- Holds 16 L of crop spray under a drone and carries its 6 kg battery.
- Datum: ground, centred between the skids; nose at -y, z up.
- Four 18 mm legs pass at y = ±62. Their axes are at x = ±190 at z = 250 and lean inward 20° going up.
- The tank hangs from brackets facing down at z = 228, on M5 bolts at (±164, ±62).
- Battery plate: 196 mm wide, from y = -128 to 105, with a narrower tongue to y = 166; underside at z = 292, M4 threads at (±35, -119) and (0, 128). Straps pass beneath it.
- Pump: four M4 threads, 80 x 46 mm apart, on the underside round (0, 80, 151).
- Threaded necks are welded on: filler, 108 mm, at (0, -249, 302), tilted 15° forward; outlet, 44 mm, facing down at (0, -104, 138).
- The body's underside is at z = 468.
- Landings at 2 g, sun and farm chemicals; 3,000 a year.

HDPE withstands the chemicals. I rotomould it because the mould can hold blind threaded inserts on studs, and the hollow shape needs no core. The wall is 2.8 mm, with 7 mm outer radii so the powder fills the corners.

The legs cut into both flanks, so the tank has recesses with ledges at z = 228 and spreads fore and aft between them. Each bolt runs in a moulded tunnel from the ledge to a pocket at z = 200. An 8 mm steel sleeve fits in it, so the plastic never carries the bolt's preload.

The top is sunk into a bay for the battery. Four bars rise 4 mm from its floor to carry the plate, and the straps pass between them. Inserts are hexagonal with a waist, which locks them against turning and pulling out. There are 31, including spare ones. Low steps locate both necks for welding, and their openings are cut after moulding.

The model, in CadQuery:

```python
"""Tank."""

import math
import cadquery as cq

DRAFT = 1
LEG_Y = 62
TANK_WALL, TANK_ROUND = 2.8, 7
TANK_TOP, TANK_DECK, TANK_BOTTOM = 324, 288, 138
TANK_FACETS = [(0, [(148, 324), (186, 196), (98, 138)]), (45, [(188, 324), (218, 192), (134, 138)]),
               (90, [(166, 324), (192, 190), (150, 158), (-50, 138)]), (-40, [(197, 324), (220, 240), (170, 138)]),
               (-60, [(196, 324), (220, 258), (178, 138)]), (-90, [(200, 324), (228, 258), (158, 138)])]
TANK_BAY_X, TANK_BAY_FRONT, TANK_BAY_REAR, TANK_LEAN = 101, -132, 112, 20
TANK_LEDGE_X, TANK_LEDGE_W, TANK_LEDGE_Z = 154, 22, 228
TANK_NOTCH_Y, FLANK_RECESS = 30, (-20, 20, 0, 76)
TANK_BOLT_X, TANK_TAB_Z = 164, 200
TANK_SLEEVE_D = 8
DECK_BARS, DECK_BAR_X, DECK_BAR_H = [(-140, -92), (-42, -30), (18, 30), (78, 96)], 84, 4  # the battery's straps pass between them
DECK_PAD = (20, 90, 141)
TANK_RELIEF, STERN_CENTRE, BELLY_CHANNEL = 3.5, 85, (17, 110)
STERN_STEP = [(67, -70), (67, -18), (87, -1), (87, 70), (130, 70), (130, -70)]
CORNER_RECESS = (-21, 13, 0, 104)
NECK_AT, NECK_TILT = (0, -249, 302), 15
SPOUT_D, SPOUT_TILT, SPOUT_TAPER = 132, 36, 12
NECK_D = 108
NECK_BORE = 86
NECK_CUT = 16
NECK_STEP = 1.5
SUMP_HOLE_D = 32
OUTLET_Y = -104
OUTLET_D = 44
PUMP_INSERTS, REAR_INSERTS, CHIN_INSERTS, BILGE_INSERTS = (40, 23), (40, 23), (40, 12), (30, 15)
SHOULDER_INSERTS, DECK_INSERT = [(125, -66), (125, 66), (45, -162)], (52, 128)
TANK_INSERT_FLATS = 7
TANK_INSERT_L = 10
TANK_INSERT_WAIST = (6, 4, 5.5)
PLATE_FIXINGS = [(-35, -119), (35, -119), (0, 128)]
SIDES = (1, -1)


def sin(degrees):
    return math.sin(math.radians(degrees))


def cos(degrees):
    return math.cos(math.radians(degrees))


def tan(degrees):
    return math.tan(math.radians(degrees))


def polar(r, angle):
    """The point r along the line at that angle."""
    return r * cos(angle), r * sin(angle)


def rect(x0, x1, y0, y1):
    return [(x0, y0), (x1, y0), (x1, y1), (x0, y1)]


def corners(x, y):
    return rect(-x, x, -y, y)


def both_sides(half):
    """A whole outline from its half on the +y side."""
    return list(half) + [(x, -y) for x, y in reversed(half) if y]


def ring_of(points):
    return list(zip(points, points[1:] + points[:1]))


def anticlockwise(points):
    points = list(points)
    return points if sum(a[0] * b[1] - a[1] * b[0] for a, b in ring_of(points)) > 0 else points[::-1]


def inset(points, by):
    """The outline with every side moved inward."""
    points = anticlockwise(points)
    normals = [cq.Vector(a[1] - b[1], b[0] - a[0], 0).normalized() for a, b in ring_of(points)]
    moves = [(m + n) * (by / (1 + m.dot(n))) for m, n in zip(normals[-1:] + normals, normals)]
    return [(x + move.x, y + move.y) for (x, y), move in zip(points, moves)]


def drafted(points, start, end, draft=0, plane=cq.Plane.XY()):
    """An outline extruded from start to end along the plane's normal, narrowing by the draft."""
    lean = abs(end - start) * tan(draft)
    first = [plane.toWorldCoords((x, y, start)) for x, y in anticlockwise(points)]
    last = [plane.toWorldCoords((x, y, end)) for x, y in inset(points, lean)]
    sides = [[a, b, d, c] for (a, b), (c, d) in zip(ring_of(first), ring_of(last))]
    faces = [cq.Face.makeFromWires(cq.Wire.makePolygon(ring, close=True)) for ring in [first, last] + sides]
    return cq.Solid.makeSolid(cq.Shell.makeShell(faces))


def peg(at, way, d, length, draft=0):
    if draft:
        return cq.Solid.makeCone(d / 2, d / 2 - length * tan(draft), length, at, way)
    return cq.Solid.makeCylinder(d / 2, length, at, way)


def turned(profile):
    """Revolves a profile of (radius, height) about the z axis."""
    return cq.Workplane("XZ").polyline(profile).close().revolve(360, (0, 0, 0), (0, 1, 0))


def group(shapes):
    return cq.Workplane("XY").newObject(list(shapes))


def crease(edge, body):
    """The angle by which the surface turns at an edge."""
    normals = [face.normalAt(edge.positionAt(0.5)) for face in edge.ancestors(body, "Face").Faces()]
    return math.degrees(normals[0].getAngle(normals[-1]))


def side_plane(angle, levels, down=0):
    """The plane through two levels of one side of the tank, that far down from the upper: x runs level, y down the facet and z out."""
    upper, lower = levels
    across = cq.Vector(*polar(1, angle - 90), 0)
    normal = cq.Vector(*polar(upper[1] - lower[1], angle), lower[0] - upper[0]).normalized()
    origin = cq.Vector(*polar(upper[0], angle), upper[1])
    return cq.Plane(origin + normal.cross(across) * down, across, normal)


NECK = cq.Plane(NECK_AT, (1, 0, 0), (0, -sin(NECK_TILT), cos(NECK_TILT)))
OUTLET_SEAT = cq.Plane((0, OUTLET_Y, TANK_BOTTOM), (1, 0, 0), (0, 0, -1))
STERN, CHIN, BELLY = (side_plane(90, TANK_FACETS[2][1][k:k + 2], down) for k, down in enumerate((STERN_CENTRE, 26, 70)))  # the belly is the pump's face
BILGES = [side_plane(angle, TANK_FACETS[0][1][1:], 65) for angle in (0, 180)]
PLATE_Z = TANK_DECK + DECK_BAR_H
TANK_BOLTS = corners(TANK_BOLT_X, LEG_Y)


def trim(body, plane, by):
    """Cuts away all that stands outside the plane, moved inward."""
    return body.cut(cq.Workplane(plane).workplane(offset=-by).rect(2000, 2000).extrude(600))


def leg_recess(points, floor):
    return cq.Workplane(obj=drafted(points, floor, TANK_TOP + 20, -8)).edges("not >Z").chamfer(6)


def tank_facets(by):
    """The tank with sharp edges, every face moved inward."""
    tank = cq.Workplane(obj=drafted(corners(200, 250), TANK_BOTTOM + by, TANK_TOP - by))
    for angle, levels in TANK_FACETS:
        for way in sorted({angle % 360, (180 - angle) % 360}):
            for pair in zip(levels, levels[1:]):
                tank = trim(tank, side_plane(way, pair), by)

    bay = [(x, y) for y, x in both_sides([(TANK_BAY_FRONT, TANK_BAY_X), (TANK_BAY_REAR, TANK_BAY_X), (TANK_BAY_REAR, 220), (220, 220)])]
    tank = tank.cut(drafted(inset(bay, -by * tan(45 - TANK_LEAN / 2)), TANK_DECK - by, TANK_TOP - by, -TANK_LEAN))
    for x, y in corners(TANK_LEDGE_X, LEG_Y):
        tank = tank.cut(leg_recess(inset(rect(x, 1.6 * x, y - TANK_LEDGE_W, y + TANK_LEDGE_W), -by * tan(41)), TANK_LEDGE_Z - by))
    tank = tank.cut(drafted(inset(corners(220, TANK_NOTCH_Y), -by * tan(45 - TANK_LEAN / 2)), TANK_DECK + 12 - by, TANK_TOP - by, -TANK_LEAN))
    for points in [rect(-DECK_BAR_X, DECK_BAR_X, *span) for span in DECK_BARS] + [rect(-DECK_PAD[0], *DECK_PAD)]:
        tank = tank.union(drafted(inset(points, by * tan(22.5)), PLATE_Z - by, TANK_DECK - by - 1, -45))

    recesses = [(rect(-BELLY_CHANNEL[0], BELLY_CHANNEL[0], -90, BELLY_CHANNEL[1]), BELLY)]
    recesses += [(rect(*FLANK_RECESS), side_plane(way, TANK_FACETS[0][1][:2])) for way in (0, 180)]
    for s in SIDES:
        recesses += [([(s * x, y) for x, y in points], plane)
                     for points, plane in ((STERN_STEP, STERN), (rect(*CORNER_RECESS), side_plane(90 + 45 * s, TANK_FACETS[1][1][:2])))]
    for points, plane in recesses:
        tank = tank.cut(drafted(inset(points, -by * tan(22.5)), -TANK_RELIEF - by, 1 - by, -45, plane))

    axis = cq.Vector(0, sin(SPOUT_TILT), -cos(SPOUT_TILT))
    spout = peg(NECK.origin + cq.Vector(0, 4, 0) - axis * 40, axis, SPOUT_D + 80 * tan(SPOUT_TAPER) - 2 * by, 260, SPOUT_TAPER)
    tank = trim(tank.union(spout), NECK, by)
    return trim(tank, OUTLET_SEAT, by).solids().val()


def tank_inserts():
    """The place of each M4 insert, with z outward from its mouth: pump and battery plate, then the spare ones."""
    faces = [(BELLY, PUMP_INSERTS), (STERN, REAR_INSERTS), (CHIN, CHIN_INSERTS), *((plane, BILGE_INSERTS) for plane in BILGES)]
    sides = [cq.Location(plane) * cq.Location((x, y, 0)) for plane, spacing in faces for x, y in corners(*spacing)]
    tops = [(*p, TANK_TOP) for p in SHOULDER_INSERTS] + [(*DECK_INSERT, TANK_DECK)]
    return (sides + [cq.Location((x, y, PLATE_Z)) for x, y in PLATE_FIXINGS]
            + [cq.Location((s * x, y, z)) for x, y, z in tops for s in SIDES])


def tab_pocket(x, y, wall):
    length, width, radius = 0.3 * abs(x) + 12 + 2 * wall, 28 + 2 * wall, 8 + wall
    depth = TANK_TAB_Z + wall - TANK_BOTTOM
    lean = depth * tan(3 * DRAFT)
    top = cq.Sketch().rect(length, width).vertices().fillet(radius)
    mouth = cq.Sketch().rect(length + 2 * lean, width + 2 * lean).vertices().fillet(radius + lean)
    return (
        cq.Workplane("XY", origin=(1.15 * x - math.copysign(6, x), y, TANK_TAB_Z + wall))
        .placeSketch(top, mouth.moved(cq.Location((0, 0, -depth))))
        .loft(ruled=True)
        .faces(">Z").edges().fillet(1.5 + wall)
    )


def insert_pocket(wall):
    """The outside of a tank insert, or with a wall the plastic over it."""
    if wall:
        r, tip = TANK_INSERT_FLATS / 2 + 0.4 + wall, -TANK_INSERT_L - wall
        return turned([(0, 0.5 - wall), (r + 2.4, 0.5 - wall), (r + 0.4, -wall - 0.7), (r, -wall - 1.5), (r, tip + 3.4),
                       (r - 0.5, tip + 1.7), (r - 1.3, tip + 0.8), (r - 2.6, tip), (0, tip)])
    waist, start, end = TANK_INSERT_WAIST
    across = TANK_INSERT_FLATS / cos(30)
    return (
        cq.Workplane("XY").polygon(6, across).extrude(-start)
        .union(cq.Workplane("XY", origin=(0, 0, -start)).circle(waist / 2).extrude(start - end))
        .union(cq.Workplane("XY", origin=(0, 0, -end)).polygon(6, across).extrude(end - TANK_INSERT_L))
    )


TANK_CORE = tank_facets(TANK_ROUND)


def tank_form(wall=0):
    """The tank as a solid, or with a wall the room in it."""
    shells = TANK_CORE.shell([], TANK_ROUND - wall, kind="arc").Shells()
    outside = max(shells, key=lambda shell: shell.BoundingBox().DiagonalLength)
    tank = cq.Workplane(obj=cq.Solid.makeSolid(outside))

    tank = tank.cut(group(tab_pocket(x, y, wall).val() for x, y in TANK_BOLTS))
    body = tank.val()
    tank = (
        tank.edges()
        .filter(lambda e: e.Length() > 0.01
                and abs(e.positionAt(0.5).x) > TANK_LEDGE_X - 16
                and e.positionAt(0.5).z < TANK_TAB_Z + 5
                and crease(e, body) > 8)
        .fillet(1.2 if wall else 2)
    )

    for seat, d in ((NECK, NECK_D), (OUTLET_SEAT, OUTLET_D)):  # the steps that locate the necks
        tank = tank.union(peg(seat.origin - seat.zDir * (wall + 1), seat.zDir, d - 2 * TANK_WALL - wall, NECK_STEP + 1, 10 * wall))

    r, low, high = TANK_SLEEVE_D / 2 + 0.2 + wall, TANK_TAB_Z + wall, TANK_LEDGE_Z - wall
    flare = 1.2 if wall else 0.3
    sleeve = turned([(0, low), (r + flare, low), (r, low + flare), (r, high - flare), (r + flare, high), (0, high)]).val()
    tank = tank.cut(group(sleeve.moved(cq.Location((x, y, 0))) for x, y in TANK_BOLTS))

    pocket = insert_pocket(wall).val()
    return tank.cut(group(pocket.moved(place) for place in tank_inserts()))


up = cq.Vector(0, 0, 1)
result = (
    tank_form()
    .cut(tank_form(TANK_WALL))
    .cut(peg(NECK.origin - up * NECK_CUT, up, NECK_BORE, 2 * NECK_CUT))
    .cut(peg(OUTLET_SEAT.origin - up * NECK_STEP, up, SUMP_HOLE_D, 2 * TANK_WALL))
)
```
